Two of a toy quadcopter's four rotors turn clockwise, seen from above. Heights z are above the ground.

- Lift 0.33 N at about 4,100 rpm, and 0.6 N at 5,500 rpm on no more than 8.8 mN·m.
- Neighbouring shafts are 154 mm apart; keep at least 5 mm between discs. The body under the disc is 43.6 high.
- Shaft: 2 mm, top at z 44.4, with a flat 0.7 from its axis above z 40 and a cross hole at z 42.5 for a 1 x 5 screw.
- Below: a 9 mm hole in a cover up to z 35.5, and a gear hub up to z 33.2.
- On top: a cap 11.6 across, seated at z 55. Its neck is 8.96 mm, with a 9.6 mm bead whose upper edge is at z 53.15.
- It hits walls and fingers, and must be told from its opposite hand when fitted. The body's stub that carries its arm bears one pip underneath; the stubs for the opposite hand bear two.
- 200,000 a year.

A rotor that hits things should bend, so this is polypropylene, moulded in one piece with blunt 0.72 mm edges. They fill well and are kinder to fingers.

Two blades reach a radius of 72.5 mm, which leaves about 9 mm between discs. The chord is widest, 18 mm, at a radius of 23, with 18° of pitch. It narrows to 11 mm at 15° near the tip. Thickness falls from 1.2 mm at the hub to 0.8. The lift is to be tested.

A 7.4 mm neck passes down through the cover to z 33.8 and gives the shaft a long bore. The bore has a matching flat, so the screw, whose head sits in a pocket in the neck, only keeps the rotor from lifting off.

The hub is cored out, which keeps it light. Two lugs inside catch the cap's bead by 0.3 mm. The openings under them run through the hub's floor, so steel can form them without slides.

One pip under each blade marks the hand.

The model, in CadQuery:

```python
"""Clockwise rotor."""

import math
import cadquery as cq

POST_DRAFT, SHUT_OFF = 0.8, 3.0
LEAD_IN = 0.3
SMALL = 1.0
SCREW_L = 5
PILOT = 0.8  # of a screw's diameter
PIP_D, PIP_ON_BLADE = 1.2, 12  # a clockwise rotor and its stub bear one pip underneath, the others two
SHAFT_D = 2
SHAFT_TOP = 44.4
CROSS_Z = 42.5
FLAT_X = -0.7
FLAT_Z = 40
NECK_D, NECK_BOTTOM = 7.4, 33.8
HUB_D = 11.6
HUB_BOTTOM = 46.3
HUB_TOP = 55
BLADE = [
    (1.5, 4.1, 52.6, -4.2, 47.5, 1.4, 0.2),
    (7, 5.3, 52.9, -5.6, 47.4, 1.3, 0.4),
    (15, 6.8, 53.1, -7.6, 47.4, 1.1, 0.7),
    (23, 7.9, 53.1, -9.1, 47.5, 1.0, 0.9),
    (32, 7.6, 52.7, -8.5, 47.6, 0.95, 0.85),
    (50, 6.6, 51.8, -6.9, 47.8, 0.9, 0.7),
    (67, 5.6, 51.0, -5.3, 48.0, 0.85, 0.55),
    (70, 4.9, 50.75, -5.05, 48.05, 0.8, 0.45),
    (71.7, 3.5, 50.35, -4.8, 48.1, 0.8, 0.3),
    (72.5, 1.2, 49.75, -4.1, 48.3, 0.8, 0.1),
]
BLADE_EDGE = 0.72  # blunt, so that they fill
CROSS_SEAT, BORE_PLAY = 2.6, 0.03  # where the cross screw's head bears, and a side round the shaft
POCKET_R, POCKET_Z = 4.9, 47.5  # the hub is cored under its cap
LUG_W, LUG_H, LUG_Z = 3, 0.4, 53.3  # two lugs in it catch the cap's bead


def tan(degrees):
    return math.tan(math.radians(degrees))


def turned(profile, plane="XZ"):
    """An outline in (radius, z), revolved about z."""
    return cq.Workplane(plane).polyline(profile).close().revolve(360, (0, 0, 0), (0, 1, 0))


def post(d, root, way, high, angle=POST_DRAFT):
    """A boss or a core pin that runs from its root along way, d across at its tip and wider at its root."""
    return cq.Workplane(obj=cq.Solid.makeCone(d / 2 + high * tan(angle), d / 2, high, cq.Vector(*root), cq.Vector(*way)))


def between(rows, at):
    """The row at a place, on curves that pass through the given rows and never overshoot them."""
    rates = [[(v - u) / (b[0] - a[0]) for u, v in zip(a, b)] for a, b in zip(rows, rows[1:])]
    slopes = [rates[0], *([2 * p * q / (p + q) if p * q > 0 else 0 for p, q in zip(a, b)] for a, b in zip(rates, rates[1:])), rates[-1]]
    k = min(max(sum(r[0] <= at for r in rows) - 1, 0), len(rows) - 2)
    h = rows[k + 1][0] - rows[k][0]
    t = (at - rows[k][0]) / h
    return [(1 + 2 * t) * (1 - t) ** 2 * a + t * (1 - t) ** 2 * h * p + t * t * (3 - 2 * t) * b + t * t * (t - 1) * h * q
            for a, b, p, q in zip(rows[k], rows[k + 1], slopes[k], slopes[k + 1])]


def blade_row(radius):
    """Leading edge, middle of the camber line, trailing edge, and thickness of a clockwise blade along +y."""
    _, lead_x, lead_z, trail_x, trail_z, thick, camber = between(BLADE, radius)
    lead, trail = cq.Vector(lead_x, radius, lead_z), cq.Vector(trail_x, radius, trail_z)
    return lead, lead * 0.55 + trail * 0.45 + cq.Vector(0, 0, camber), trail, thick


def blade_radii(count=30):
    """Radii of the lofted sections, closer toward the tip."""
    root, tip = BLADE[0][0], BLADE[-1][0]
    return [root + (tip - root) * (1 - (1 - k / count) * (1 - 0.75 * k / count)) for k in range(count + 1)]


def blade():
    sections = []
    for radius in blade_radii():
        lead, middle, trail, thick = blade_row(radius)
        edge, half = cq.Vector(0, 0, BLADE_EDGE / 2), cq.Vector(0, 0, thick / 2)
        sections.append(cq.Wire.assembleEdges([
            cq.Edge.makeThreePointArc(lead + edge, middle + half, trail + edge),
            cq.Edge.makeLine(trail + edge, trail - edge),
            cq.Edge.makeThreePointArc(trail - edge, middle - half, lead - edge),
            cq.Edge.makeLine(lead - edge, lead + edge),
        ]))
    return cq.Workplane(obj=cq.Solid.makeLoft(sections))


def cross_hole(reach):
    """The seat and pilot hole of the cross screw, from reach outside the neck."""
    outside = NECK_D / 2 + reach
    seat = post(2.3, (-outside, 0, CROSS_Z), (1, 0, 0), outside - CROSS_SEAT)
    pilot = (
        cq.Workplane("YZ", origin=(-CROSS_SEAT - 1, 0, CROSS_Z))
        .circle(PILOT * SMALL / 2)
        .extrude(SCREW_L + 1.55)
    )
    return seat.union(pilot)


def hub_lugs(profile):
    """A profile in (radius, z) at both lugs in a rotor's hub, their sides tapered."""
    root, tip = HUB_BOTTOM - 2, HUB_TOP
    half = LUG_W / 2
    wide = half + (tip - root) * tan(SHUT_OFF)
    slab = (
        cq.Workplane("YZ")
        .polyline([(-wide, root), (wide, root), (half, tip), (-half, tip)])
        .close()
        .extrude(100, both=True)
    )
    return turned(profile, "YZ").intersect(slab)


def lug_windows():
    """The room under the lugs, open through the hub's floor."""
    return hub_lugs([(POCKET_R - 1, HUB_BOTTOM - 0.5), (POCKET_R + 0.1, HUB_BOTTOM - 0.5), (POCKET_R + 0.02, LUG_Z), (POCKET_R - LUG_H - 0.15, LUG_Z)])


_, middle, _, _ = blade_row(PIP_ON_BLADE)
first = blade().union(post(PIP_D, (middle.x, middle.y, middle.z + 0.1), (0, 0, -1), 1.2, 10))

# for the shaft's end with its flat
radius = SHAFT_D / 2 + BORE_PLAY
flat = (
    cq.Workplane("XY", origin=(0, 0, FLAT_Z + 0.3))
    .moveTo(-SHAFT_D, -SHAFT_D)
    .lineTo(FLAT_X - BORE_PLAY, -SHAFT_D)
    .lineTo(FLAT_X - BORE_PLAY, SHAFT_D)
    .lineTo(-SHAFT_D, SHAFT_D)
    .close()
    .extrude(SHAFT_TOP + 1 - FLAT_Z - 0.3)
)
bore = turned([
    (0, NECK_BOTTOM), (radius + LEAD_IN, NECK_BOTTOM), (radius, NECK_BOTTOM + LEAD_IN), (radius, SHAFT_TOP), (0, SHAFT_TOP),
]).cut(flat)

hub = turned([
    (0, NECK_BOTTOM), (NECK_D / 2 - 0.15, NECK_BOTTOM), (NECK_D / 2 + 0.08, HUB_BOTTOM - 0.3), (HUB_D / 2 - 0.3, HUB_BOTTOM),
    (HUB_D / 2 + 0.14, HUB_BOTTOM + 0.4), (HUB_D / 2, HUB_TOP), (0, HUB_TOP),
])
pocket = turned([
    (0, POCKET_Z), (POCKET_R - 0.08, POCKET_Z), (POCKET_R, HUB_TOP - LEAD_IN), (POCKET_R + 0.2, HUB_TOP), (0, HUB_TOP),
])
lugs = hub_lugs([(POCKET_R - LUG_H, LUG_Z), (POCKET_R + 0.2, LUG_Z), (POCKET_R + 0.2, LUG_Z + 1.5), (POCKET_R - LUG_H, LUG_Z + 0.4)])

result = (
    hub
    .union(first)
    .union(first.rotate((0, 0, 0), (0, 0, 1), 180))
    .cut(pocket)
    .union(lugs)
    .cut(lug_windows())
    .cut(bore)
    .cut(cross_hole(1))
)
```
